The control gear of a switch cabinet, about 1.5 kg of fuse holders, relays, terminals and wiring ducts, is to sit on one carrier that comes off forward, with the gear still on it, from a fixed 2 mm sheet. From the middle of the gear's mounting rail, M4 screws driven from the front hold the rail at 200 mm left and right, two ducts at 189 mm left and 211 mm right, 95 mm down and 79 mm up, and a short upright duct at 245.5 mm right, 53 mm down and 37 mm up; the ducts together cover 236 mm left to 258 mm right and 115 mm down to 99 mm up. The fixed sheet has 10 mm holes behind all these screws and 4.3 mm holes 245 mm left and 266 mm right, 68 mm down and 59 mm up, and an earth lug on it begins 277.6 mm to the right; 500 a year.

The load is small, so a flat plate does, backed by the fixed sheet. I laser-cut it from 2 mm galvanised steel, which needs no further coating inside a cabinet.

Its eight holes of 5.4 mm take self-clinching M4 nuts. Rail and ducts can then be screwed on, or changed, from the front. The nuts stand 2 mm out at the back and disappear in the 10 mm holes of the sheet behind, so the plate still lies flat.

Four 6 mm holes let 5.5 mm tapping screws through into the fixed sheet. They lie just beyond the ends of the ducts, 8 to 9 mm away, where a screwdriver reaches them with all the gear in place. That is what lets the plate come off as a unit.

The outline, 530 × 224 mm, follows from this: 5 mm beyond the ducts above and below, 9 to 10 mm beyond the screws at the sides, and 2.6 mm short of the earth lug.

CAD program (OpenSCAD, mm):

```openscad
// Device plate, seen from the front, which is y = 0.
// x is measured from the middle of the cabinet and z from the floor it stands on: the middle of the mounting rail lies at x = 48, z = 1433.

$fn = 96;

PLATE = 2;
CLEAR = 6;
CLINCH = 5.4;  // self-clinching nuts: hole
CONTROL_ZS = [1313, 1600];
DEVICE_PLATE_X = [-207, 323];
DEVICE_PLATE_TOP = 1537;
DEVICE_SCREWS = [for (x = [-197, 314], z = [1365, 1492]) [x, z]];
DUCT_X = 59;
DUCT_L = 494;
DUCT_ZS = [1338, 1512];
DUCT_SCREW = 200;
LINK_W = 25;
LINK_X = DUCT_X + (DUCT_L - LINK_W) / 2;
LINK_Z = (DUCT_ZS[0] + DUCT_ZS[1]) / 2;
LINK_SCREW = 45;
DIN_X = 48;
DIN_Z = 1433;
DIN_SCREW = 200;
DUCT_SCREWS = [
    for (z = DUCT_ZS, x = [-DUCT_SCREW, DUCT_SCREW]) [DUCT_X + x, z],
    for (z = [-LINK_SCREW, LINK_SCREW]) [LINK_X, LINK_Z + z]
];
DIN_SCREWS = [for (x = [-DIN_SCREW, DIN_SCREW]) [DIN_X + x, DIN_Z]];

module discs(d, at) {
    for (p = at)
        translate(p)
            circle(d = d);
}

// Drawn in x and z, thickness along y
translate([0, PLATE, 0])
    rotate([90, 0, 0])
        linear_extrude(PLATE)
            difference() {
                translate([DEVICE_PLATE_X[0], CONTROL_ZS[0]])
                    square([DEVICE_PLATE_X[1] - DEVICE_PLATE_X[0], DEVICE_PLATE_TOP - CONTROL_ZS[0]]);
                discs(CLEAR, DEVICE_SCREWS);
                discs(CLINCH, concat(DUCT_SCREWS, DIN_SCREWS));
            }
```
